Here is the lid of a robot's electronics box, used outdoors and taken off for service. Forty a year are needed.

Zero is the middle of the box's top. The box is 356 wide, and raised bars close its ends from y ±414. M5 threads lie at x ±153, with y 0, ±81, ±111, ±184, ±240, ±296 and ±352, and at y ±404, with x 0, ±68 and ±136. On each stands a spacer ring, 5.3 x 10 and 2 high, in a foam gasket.

Two load bars, 50 wide, cross on top at y ±96. They are screwed through the lid at y ±81 and ±111, and carry up to 1,770 N of payload between them, possibly all on one. A sensor deck lies over the lid from y -434 to -198, 39 mm above the box's top, and a crate or other payload is bolted on the bars.

The payload doesn't have to bend this lid: it passes straight down through the sheet into the spacers. If one load bar takes all 1,770 N, each of its four spacers gets 443 N, which presses on 45 mm² of the lid with 10 MPa. So 2 mm of 5052 is enough, and the lid weighs about 1.6 kg.

It stays flat, laser-cut and powder coated; the closely spaced screws hold it down on the gasket without folded edges. At 352 x 826 it ends 2 mm inside each side of the box and 1 mm short of the end bars, so it lifts straight out once the deck, the payload and the load bars are off.

The 36 holes are 6.5 mm for M5 screws. That play lets every screw find its thread over the full length.

The model, in CadQuery:

```python
"""Top cover. z = 0 is its underside, which lies on the spacers, 2 mm above the box's top."""

import cadquery as cq


def four(x, y):
    return [(a * x, b * y) for b in (-1, 1) for a in (-1, 1)]


SIDES = (-1, 1)
BOX_W = 356
COVER_L, COVER_T = 826, 2
FLANGE_X = 153
LOAD_BAR_Y = 96
COVER_SCREWS = [(s * FLANGE_X, y) for s in SIDES for y in (0, *(end * (184 + 56 * k) for end in SIDES for k in range(4)))]
COVER_END_SCREWS, LOAD_BAR_SCREWS = [(68 * k, s * 404) for s in SIDES for k in range(-2, 3)], four(FLANGE_X, 15)
FLANGE_NUTS = [*COVER_SCREWS, *((x, y + s * LOAD_BAR_Y) for s in SIDES for x, y in LOAD_BAR_SCREWS)]

cover = (
    cq.Workplane("XY")
    .box(BOX_W - 4, COVER_L, COVER_T, centered=(True, True, False))
    .edges("|Z")
    .fillet(3)
    .faces(">Z")
    .workplane()
    .pushPoints([*FLANGE_NUTS, *COVER_END_SCREWS])
    .hole(6.5)
)

result = cover
```
